- Carries the front left motor of a quadcopter. Needed: 3,000 a year, as light as strength allows.
- Datum: motor axis at the top face; x toward the body, y to the left of x seen from above, mm.
- Motor on top: foot 27 across, four M3 screws from below on a 19 circle, at 45° to x. They can pass 2 mm of metal at most. A 7 mm washer and screw head hang 1.7 below the top face on the axis.
- Body: plates above and below, 6 apart, grip the arm from x = 113 inward; M3 screws at x = 118.1 and 132.1, y = 0.
- A side brace on top and a foot below (18 x 14, centred at 37, -3) share M2 screws at (33, -6) and (41, -6).
- Three 1.9 mm motor leads run along the top.
- Loads: 25 N thrust; a 100 N knock up or down at the motor, without lasting bend.

Bending at the body's edge governs. I mill the arm from 7075-T6 plate, 6 mm thick to fill the gap and 13 mm wide, and remove metal only from below, so the top stays flat for the leads.

Between foot and body a channel leaves a 1 mm skin and two walls, 2 mm thick at the outer end and 3.3 mm at the inner. The walls grow because the moment grows. At the inner end, 108 mm from the motor, the section modulus is 46 mm³: 100 N gives 235 MPa, against a yield of 500. From there inward the arm is solid, apart from its screw holes, where the plates clamp it.

Under the motor a pocket leaves a 2 mm floor, which the short screws need, inside a 1.5 mm rim. A 9 mm hole clears the washer and screw on the axis. The side widens into a lug that backs the foot and the two brace screws, with a small pocket beside them.

CAD program (CadQuery, mm):

```python
"""Front arm mirrored. z = 0 is the underside, so the brief's datum on the top face is at z = 6.

s is x, from the motor's axis toward the body; v runs across, toward the brace, and the mirror at the end makes it -y.
"""

import math
import cadquery as cq

MOTOR_X, MOTOR_Y = 118, 100.5  # motor axes from the centre
STACK, STACK_Y = 38, 6  # square of the stack screws, and its centre aft of the motors' centre
ARM_T = 6
M2_HOLE, M3_HOLE = 2.2, 3.2
ARM_W, ARM_ROOT = 13, 7  # width, and length past the stack screw
ARM_HEAD = [(-23, 0, 6), (-13, 8.5, 12), (-7, 15, 5), (0.5, 11, 6), (8, 14.5, 5), (19, ARM_W / 2, 10)]  # s, v, radius
ARM_SCREW_PITCH = 14  # from the stack screw to the outer arm screw
SHAFT_OPENING = 9  # under the shaft's screw
HEAD_RIM, HEAD_FLOOR, HEAD_END, ARM_SKIN, POCKET_R = 1.5, 2, 27.5, 1, 2.5
FOOT_BAY = (12, 7.5, -1.2)  # length, width, v
CHANNEL_FROM, CHANNEL_SHORT, CHANNEL_WALLS = 47, 24, (2, 3.3)  # its start, its end before the stack screw, and the walls at both
FOOT_S, FOOT_V, FOOT_PITCH, BRACE_V = 37, 3, 8, 6
FOOT_L = 18
FOOT_W = 14
BRACE_S = (FOOT_S - FOOT_PITCH / 2, FOOT_S + FOOT_PITCH / 2)
MOUNT_CIRCLE = 19  # the usual 2807 motor foot: four M3 on a 19 mm circle


def corner_arc(before, corner, after, radius):
    """Start, middle and end of the arc that rounds a corner."""
    a, b = (before - corner).normalized(), (after - corner).normalized()
    half = a.getAngle(b) / 2
    reach = radius / math.tan(half)
    return corner + a * reach, corner + (a + b).normalized() * (radius / math.sin(half) - radius), corner + b * reach


def rounded(corners):
    """A polygon of (x, y, radius) corners, each rounded to its own radius."""
    outline = cq.Workplane("XY")
    for i, here in enumerate(corners):
        before, after = corners[i - 1], corners[(i + 1) % len(corners)]
        start, middle, end = corner_arc(*(cq.Vector(*p[:2]) for p in (before, here, after)), here[2])
        outline = outline.lineTo(start.x, start.y) if i else outline.moveTo(start.x, start.y)
        outline = outline.threePointArc((middle.x, middle.y), (end.x, end.y))
    return outline.close()


def arm_vector(fore_aft):
    """From the left motor to its stack screw; fore_aft is -1 in front and 1 behind."""
    return cq.Vector(STACK / 2 - MOTOR_X, STACK_Y + fore_aft * (STACK / 2 - MOTOR_Y))


def arm_length(fore_aft):
    return arm_vector(fore_aft).Length


fore_aft = -1
mirrored = True

length, lug, (bay_l, bay_w, bay_v) = arm_length(fore_aft), FOOT_V + FOOT_W / 2, FOOT_BAY
root = [(length + ARM_ROOT, v, 2) for v in (ARM_W / 2, -ARM_W / 2)]
seat = [(FOOT_S - FOOT_L / 2 - 3, ARM_W / 2, 3), (FOOT_S - FOOT_L / 2, lug, 3), (FOOT_S + FOOT_L / 2, lug, 4), (FOOT_S + FOOT_L / 2 + 7, ARM_W / 2, 10)]
far_side = [(s, -v, r) for s, v, r in ARM_HEAD[:0:-1]]
channel = [(s, ARM_W / 2 - wall, POCKET_R) for s, wall in zip((CHANNEL_FROM, length - CHANNEL_SHORT), CHANNEL_WALLS)]

head_pocket = (
    rounded(ARM_HEAD + [(HEAD_END, v, POCKET_R + HEAD_RIM) for v in (ARM_W / 2, -ARM_W / 2)] + far_side)
    .offset2D(-HEAD_RIM)
    .extrude(ARM_T - HEAD_FLOOR)
)
channel_pocket = rounded(channel + [(s, -v, r) for s, v, r in reversed(channel)]).extrude(ARM_T - ARM_SKIN)
foot_bay = (
    cq.Workplane("XY")
    .box(bay_l, bay_w, ARM_T - ARM_SKIN, centered=(True, True, False))
    .edges("|Z")
    .fillet(POCKET_R)
    .translate((FOOT_S, bay_v, 0))
)

part = (
    rounded(ARM_HEAD + seat + root + far_side)
    .extrude(ARM_T)
    .cut(head_pocket)
    .cut(channel_pocket)
    .cut(foot_bay)
    .copyWorkplane(cq.Workplane("XY", origin=(0, 0, ARM_T)))
    .pushPoints([(0, 0)])
    .hole(SHAFT_OPENING)
    .polarArray(MOUNT_CIRCLE / 2, 45, 360, 4)
    .hole(M3_HOLE)
    .pushPoints([(length, 0), (length - ARM_SCREW_PITCH, 0)])
    .hole(M3_HOLE)
    .pushPoints([(s, BRACE_V) for s in BRACE_S])
    .hole(M2_HOLE)
)
if mirrored:
    part = part.mirror("XZ")

result = part
```
